A drone's outer wings plug into the centre wing by a round tube, 24.9 mm in diameter. The centre wing's spar, however, is a rectangular box, 57 × 27 mm inside with 2.5 mm corner radii. This part fits the one to the other at each end of the box, so we need 120 a year.

The tube enters from the box's mouth and reaches 190 mm in. It must slide by hand, again and again, and sit without rattling. In the worst gust the outer wing brings 220 N of lift and 118 N m of bending to the mouth. Temperatures run from -20 to 40 °C. Keep it light, because it sits far out on the wing.

Bending reaches the box as two opposed forces, so material is needed only at the two ends. There the part has bushes 14 mm long that fill the box; between them it is just a thin sleeve.

The bushes' middles are 176 mm apart. The moment gives 118 / 0.176 = 670 N at the inner one, and with the lift 890 N at the mouth. Over 14 × 25 mm that is 2.5 MPa, which PA12 bears easily.

Each bush measures 56.8 × 26.8 mm and leaves 0.2 mm for adhesive. The bore is reamed to 25.1 mm, 0.2 over the tube, with a small lead-in at the mouth. The sleeve's wall is then 0.8 mm. Beside the bore each bush has two windows of 9 × 21.8 mm, which save mass. It is sintered standing on end, so that the bore comes out round, and left bare for bonding.

Round is not yet to size: sintering holds such a bore only to about ±0.3 mm. Drawn at 25.1 mm, it could come out at 24.8 mm, too tight for the tube, or at 25.4 mm, 0.5 mm loose. So the bore is drawn at 24.6 mm, comes out at 24.9 mm at most, and is then reamed right through to 25.1 mm. The lead-in is drawn 25.9 mm wide at the mouth and the sleeve 26.7 mm outside, so that the reamer leaves enough of both.

The bushes' outsides vary as much. One that comes out at 57.1 × 27.1 mm won't enter the box, so any that is too big must be filed to 56.8 × 26.8 mm before bonding.

The part in OpenSCAD (millimetres):

```openscad
// Joiner socket. Bonded into an end of the main spar by its two bushes, along Z from its inner end

$fn = 192;
eps = 0.01;

BOND = 0.2;
SKIN = 0.8;
MAIN_SPAR = [60, 30];
BOX_WALL = 1.5;
BOX_R = 4;
BOX_END = 1000;
JOINER = [24.9, 22, 810, 1410];
JOINER_SEAT = 25.1;     // the socket in each end of the box, as reamed
JOINER_BUSH = 14;       // the length of its two bushes
JOINER_REAM = 0.5;      // left on the bore's diameter for the reamer, which goes right through

width = MAIN_SPAR[0] - 2 * BOX_WALL - BOND;
height = MAIN_SPAR[1] - 2 * BOX_WALL - BOND;
length = BOX_END - JOINER[2];

module rounded_rectangle(x, y, r) {
    offset(r) square([x - 2 * r, y - 2 * r], center = true);
}

// A seat with a lead-in at its mouth, down from the origin.
module bore(d, length, lead = 0.5) {
    rotate_extrude()
        polygon([
            [0, eps],
            [d / 2 + lead + eps, eps],
            [d / 2, -lead],
            [d / 2, -length - eps],
            [0, -length - eps]
        ]);
}

module bush() {
    linear_extrude(JOINER_BUSH)
        difference() {
            rounded_rectangle(width, height, BOX_R - BOX_WALL);
            for (x = [-41 / 2, 41 / 2])
                translate([x, 0]) rounded_rectangle(9, height - 5, 3);
        }
}

difference() {
    union() {
        for (z = [0, length - JOINER_BUSH])
            translate([0, 0, z]) bush();
        cylinder(d = JOINER_SEAT + 2 * SKIN, h = length);
    }
    translate([0, 0, length])
        bore(JOINER_SEAT - JOINER_REAM, length, 0.4 + JOINER_REAM / 2);
}
```
